Ties one leg of a robot's steel arch to its deck. The arch carries trays and head.
- Datum for the right side: centreline, wheel axis (y rearward), deck top; mm. The left side is its mirror image.
- Leg: steel tube 20 wide, 40 deep, 3 wall, centred at x 210. It leans rearward 12 degrees and crosses the deck top at y -40.3.
- Deck: M6 nuts at 165/-16, 184/-16 and 184/-66. An M6 threaded post stands under it at 165.25/-57.
- A 4 mm dowel must hang down at 215/-69; a cover locates on it.
- Load on each foot: 350 N down, and 91 N m fore and aft when the robot is pushed until it tips.
- Room: x 150 to 222.
- Two per robot, 2,400 a year.

The leg is a steel tube, so a steel plate can be welded straight to it. I take 6 mm S235, laser-cut, and coat it together with the welded arch.

The plate measures 65 x 70 mm. A notch in its outer edge takes the tube with 0.1 mm play, wide enough for the lean through the plate's thickness, and the weld runs round three sides of the leg.

The four screws spread the moment: 91 N m over the 50 mm between front and rear screws is 1.8 kN, well within what an M6 screw holds. The plate's own bending between tube and screws is still to be tested. One of them enters the post, so part of the load bypasses the deck.

The dowel's hole is reamed to 4 mm for a press fit, and only after coating, as paint in it would keep the dowel out. All holes go straight through, so the same plate turned over fits the left leg.

The part in CadQuery (millimetres):

```python
"""Spine foot, the right one. x and y are the brief's; z = 0 is the middle of the plate's thickness, 3 mm above the deck top."""

import math
import cadquery as cq

M6_CLEAR = 6.6
SKIRT_PEG = (215, -69)
PEG_D = 4
DECK_Z, DECK_T = 204, 4
DECK_TOP = DECK_Z + DECK_T
ROCKER_X = 143
ROCKER_W = 28
PIVOT_PLAY = 0.25
PIVOT_POST, PIVOT_POST_Y, PIVOT_POST_BOLTS = (10, 50), -73, 32  # the outer ones stand under the spine's feet
BUSH_T = 3
PIVOT_POST_X = [ROCKER_X + s * (ROCKER_W / 2 + BUSH_T + PIVOT_PLAY + PIVOT_POST[0] / 2) for s in (-1, 1)]
PIVOT_POSTS = sorted((s * x, PIVOT_POST_Y) for s in (-1, 1) for x in PIVOT_POST_X)
LEAN, ARCH_Y, ARCH_Z = 12, -42, 200
TUBE_W = 20
TUBE_D = 40
TUBE_X = 210
FOOT_X, FOOT_Y, FOOT_T, FOOT_BOLTS = (155, 220), (-76, -6), 6, [(165, -16), (184, -16), (184, -66)]  # a fourth screw goes into the outer pivot post

PIVOT_POST_SCREWS = [(x, y + s * PIVOT_POST_BOLTS / 2) for x, y in PIVOT_POSTS for s in (-1, 1)]
FOOT_POST_SCREWS = [PIVOT_POST_SCREWS[1], PIVOT_POST_SCREWS[-1]]


def tube_cut(z0, z1, play):
    """From and to in y of a cut-out that the leaning tube passes between two heights."""
    slope, half = math.tan(math.radians(LEAN)), TUBE_D / 2 / math.cos(math.radians(LEAN))
    return ARCH_Y + (z0 - ARCH_Z) * slope - half - play, ARCH_Y + (z1 - ARCH_Z) * slope + half + play


(x0, x1), (y0, y1), (n0, n1), inner = FOOT_X, FOOT_Y, tube_cut(DECK_TOP, DECK_TOP + FOOT_T, 0.1), TUBE_X - TUBE_W / 2 - 0.1

notch = (
    cq.Workplane("XY", origin=(inner, n0, 0))
    .box(x1 - inner + 5, n1 - n0, 2 * FOOT_T, centered=(False, False, True))
    .edges("|Z and <X")
    .fillet(2)
)

foot = (
    cq.Workplane("XY", origin=(x0, y0, 0))
    .box(x1 - x0, y1 - y0, FOOT_T, centered=(False, False, True))
    .edges("|Z and <X")
    .fillet(5)
    .edges("|Z and >X")
    .fillet(3)
    .cut(notch)
    .faces(">Z")
    .workplane(origin=(0, 0, 0))
    .pushPoints([*FOOT_BOLTS, FOOT_POST_SCREWS[1]])
    .hole(M6_CLEAR)
    .pushPoints([SKIRT_PEG])
    .hole(PEG_D)
)

result = foot
```
